- Gives a resin model jaw a metal thread, by which it is clamped to a plate in a manikin head.
- Mates with an M6 x 1 screw that enters up to 6.5 mm from the jaw's mounting face.
- Sits in a melamine slab 10.5 mm thick, flush with that face, its axis 20.5 mm from the jaw's rear edge. The resin is moulded round it.
- Worst pull: 50 N on the front teeth, 58 mm from the rear edge, prises the jaw off the plate. That is 50 x 58 / 20.5, or about 140 N along the axis.
- It must also resist the torque of tightening, many times over.
- 12,000 a year, two in each product.

Repeated tightening would wear a thread in resin, so this is brass C360, which turns cleanly. I start from serrated rod: 28 teeth, 0.4 mm deep, on 8.5 mm across. The serrations come with the bar and key the insert against turning.

They don't resist pull, so a groove 1.5 mm wide is turned at mid-length, down to 7.3 mm. The resin that fills it shears over about π x 7.7 x 1.5 = 36 mm², so 140 N gives only 4 MPa. The groove still leaves 0.65 mm of brass outside the M6 thread.

The length is 6 mm, one thread diameter, which leaves 4.5 mm of the slab above it. The mouth opens to 6.5 mm at 90° so the screw starts easily. The mounting end is the faced one, because it must lie flush.

CAD program (CadQuery, mm):

```python
"""Mounting insert."""

import math
import cadquery as cq

INSERT_D = 8.5
INSERT_L = 6
INSERT_THREAD = 6
SERRATIONS, SERRATION_DEPTH = 28, 0.4
INSERT_MOUTH = 6.5
GROOVE_D = 7.3
GROOVE_W = 1.5
SERRATED = [
    (
        (INSERT_D / 2 - k % 2 * SERRATION_DEPTH) * math.cos(k * math.pi / SERRATIONS),
        (INSERT_D / 2 - k % 2 * SERRATION_DEPTH) * math.sin(k * math.pi / SERRATIONS),
    )
    for k in range(2 * SERRATIONS)
]


def make_mounting_insert():
    groove = (
        cq.Workplane("XY")
        .workplane(offset=INSERT_L / 2)
        .circle(INSERT_D)
        .circle(GROOVE_D / 2)
        .extrude(GROOVE_W / 2, both=True)
    )
    return (
        cq.Workplane("XY")
        .polyline(SERRATED)
        .close()
        .extrude(INSERT_L)
        .cut(groove)
        .faces("<Z")
        .workplane(origin=(0, 0, 0))
        .cskHole(INSERT_THREAD, INSERT_MOUTH, 90)
    )


result = make_mounting_insert()
```
